An inspection drone for dark, damp pipes has a 3 W headlamp of four white lamps on a board 32 mm wide, 10.4 mm high and 1 mm thick, and this part covers the board's front and spreads the light. Measured from the middle of the board's front face, two M2 cap screws with 3.8 mm heads stand 13 mm to each side and clamp cover and board to a metal body behind, in which they find 5.6 mm of thread; the canopy leaves a notch 32.3 mm wide for the whole lamp. A cage round the drone takes the blows, and 3,000 are needed a year.

The part has to pass light, stay clear of the lamps and bear two screw heads, so it is one moulding in white polycarbonate, which blends the four lamps into one patch.

A flat flange, 32 x 10.4 x 1.3 mm, matches the board and has 2.2 mm holes at 13 mm each side. An M2 x 6 screw passes flange and board and still has 6 - 1.3 - 1 = 3.7 mm in the body.

Over the lamps stands a dome 21 mm wide and 5.2 mm high. Its edge is at 10.5 mm and the screw heads begin at 11.1 mm, so they seat flat. The dome's wall is 1 mm, which leaves 4.2 mm of height over the board. Its flanks lean 3 degrees inside and out, so it leaves a plain two-part mould, and its front edge is rounded by 2.6 mm.

CAD program (FreeCAD, mm):

```python
"""Headlamp lens."""

import math

import FreeCAD as App
import Part
from FreeCAD import Vector

WALL = 1.3
CLEAR_D = 2.2
HEAD_L = 32
HEAD_H = 10.4
HEAD_DOME = (21, 5.2)
HEAD_SCREW = 13
SIDES = (1, -1)


def rounded_rectangle(length, width, radius, z=0):
    x, y = length / 2 - radius, width / 2 - radius
    corners = ((x, y, 0), (-x, y, 90), (-x, -y, 180), (x, -y, 270))
    arcs = [Part.makeCircle(radius, Vector(cx, cy, z), Vector(0, 0, 1), a, a + 90) for cx, cy, a in corners]
    edges = []
    for arc, following in zip(arcs, arcs[1:] + arcs[:1]):
        edges += [arc, Part.makeLine(arc.Vertexes[-1].Point, following.Vertexes[0].Point)]
    return Part.Wire(edges)


def head_dome(inset=0.0):
    length, width, radius = HEAD_DOME[0] - 2 * inset, HEAD_H - 0.2 - 2 * inset, 3.2 - inset
    height = HEAD_DOME[1] - inset
    draft = height * math.tan(math.radians(3))
    bottom = rounded_rectangle(length, width, radius)
    top = rounded_rectangle(length - 2 * draft, width - 2 * draft, radius - draft, height)
    dome = Part.makeLoft([bottom, top], True, True)
    rim = [e for e in dome.Edges if e.CenterOfMass.z > height - 0.01]
    return dome.makeFillet(2.6 - inset, rim)


def bare_board(x, half, thick, holes, corner=2):
    outline = rounded_rectangle(x[1] - x[0], 2 * half, corner)
    board = Part.Face(outline).extrude(Vector(0, 0, thick))
    board = board.translated(Vector((x[0] + x[1]) / 2, 0, 0))
    for hole in holes:
        board = board.cut(Part.makeCylinder(CLEAR_D / 2, thick + 2, Vector(hole[0], hole[1], -1)))
    return board


part = bare_board((-HEAD_L / 2, HEAD_L / 2), HEAD_H / 2, WALL, [(s * HEAD_SCREW, 0) for s in SIDES])
part = part.fuse(head_dome()).removeSplitter()
part = part.cut(head_dome(1))

result = part.removeSplitter()
Part.show(result)
```
